Four equal lengths make a 2,080 mm curtain track, shipped in a 600 mm carton. Heights from the underside, x from the middle, mm.

- End housings and joint sleeves fit a 31 x 23 outside.
- Runners: 9 mm rollers in pairs, 14.5 over both, on a 5.6 wide stem that comes out below and ends at height 16.6. The cloth pulls down.
- Each of the belt's two carriers has one more pair of these rollers, with tops at height 17.4. They run against the roof above them when the load tips the carrier.
- A belt runs at x ±12.2, 10 wide, centred at height 12. Its anchors fill x 9.1 to 14.0 and heights 6.1 to 17.3, and reach the carriers by tongues 3.2 high at height 12.
- Hangers: square nuts 13 x 13 x 2 with a 5 mm collar slide in along the top.
- Hangers stand up to 325 apart; 200 N of gathered cloth may hang between two.
- White outside; rollers must run smoothly.
- 200,000 lengths a year.

One constant section has to guide rollers, belt and nuts, which is what an extrusion does. I use 6063-T6, sawn to 520 mm.

Walls are 1.2 mm. A central chamber 15 mm wide keeps the rollers straight over a 7.4 mm slot, and its roof clears the stems by 1 mm and the carriers' upper rollers by 0.2 mm. Two 1 mm dividers part it from the belt's side chambers. Each has a 4.8 mm gap for the tongues, and small ledges keep belt and anchors at height. Above lies a 3 mm channel with an 8 mm slot for the nuts.

Every space opens to the outside through a slot or gap, so the section has no closed hollow.

With 200 N in the middle of 325 mm, and only the flanges counted (6,560 mm⁴), the stress is 16,250 x 11.5 / 6,560 = 28 MPa and the sag 0.3 mm.

The outside is powder coated white. The running faces stay bare, so that coating thickness cannot disturb the rollers.

The model, in FreeCAD:

```python
"""Rail, its underside at z = 0; RAIL_Z and BELT_Z count from a level 94 below that."""

import FreeCAD as App
import Part
from FreeCAD import Vector

RAIL_W, RAIL_H, RAIL_Z, RAIL_R, RAIL_WALL, RAIL_SLOT = 31, 23, 94, 1.5, 1.2, 7.4
RAIL_L = 520
CHAMBER_W, DIVIDER_T, DIVIDER_GAP, LEDGE_ZS = 15, 1, 4.8, (-7.5, 6.1)  # the ledges count from the belt's middle
TOP_SLOT, TOP_CHANNEL = 8, 3
BELT_Z = 106


def between(x0, x1, z0, z1, radius=0):
    """Bar over the rail's whole length, its long edges rounded if a radius is given."""
    corner = Vector(min(x0, x1), -RAIL_L, min(z0, z1))
    bar = Part.makeBox(abs(x1 - x0), RAIL_L, abs(z1 - z0), corner)
    if radius:
        bar = bar.makeFillet(radius, [e for e in bar.Edges if e.BoundBox.YLength > RAIL_L / 2])
    return bar


def make_rail():
    inner, belt_z = RAIL_W / 2 - RAIL_WALL, BELT_Z - RAIL_Z
    channel_z = RAIL_H - RAIL_WALL - TOP_CHANNEL
    tube = between(-RAIL_W / 2, RAIL_W / 2, 0, RAIL_H, RAIL_R)
    tube = tube.cut(between(-inner, inner, RAIL_WALL, RAIL_H - RAIL_WALL, 0.4))
    ribs = [between(-CHAMBER_W / 2, CHAMBER_W / 2, channel_z - RAIL_WALL, channel_z)]  # floor of the top slot
    for side in (-1, 1):  # dividers and the ledges that guide the belt
        wall = side * CHAMBER_W / 2, side * (CHAMBER_W / 2 + DIVIDER_T)
        ribs.append(between(*wall, RAIL_WALL, belt_z - DIVIDER_GAP / 2))
        ribs.append(between(*wall, belt_z + DIVIDER_GAP / 2, RAIL_H - RAIL_WALL))
        for z in LEDGE_ZS:
            ribs.append(between(side * 11, side * inner, belt_z + z, belt_z + z + DIVIDER_T))
    rail = tube.multiFuse(ribs).removeSplitter()
    rail = rail.cut(between(-RAIL_SLOT / 2, RAIL_SLOT / 2, -RAIL_WALL, RAIL_WALL))
    rail = rail.cut(between(-TOP_SLOT / 2, TOP_SLOT / 2, RAIL_H - RAIL_WALL, RAIL_H + RAIL_WALL))
    return rail.removeSplitter()


result = make_rail()
Part.show(result)
```
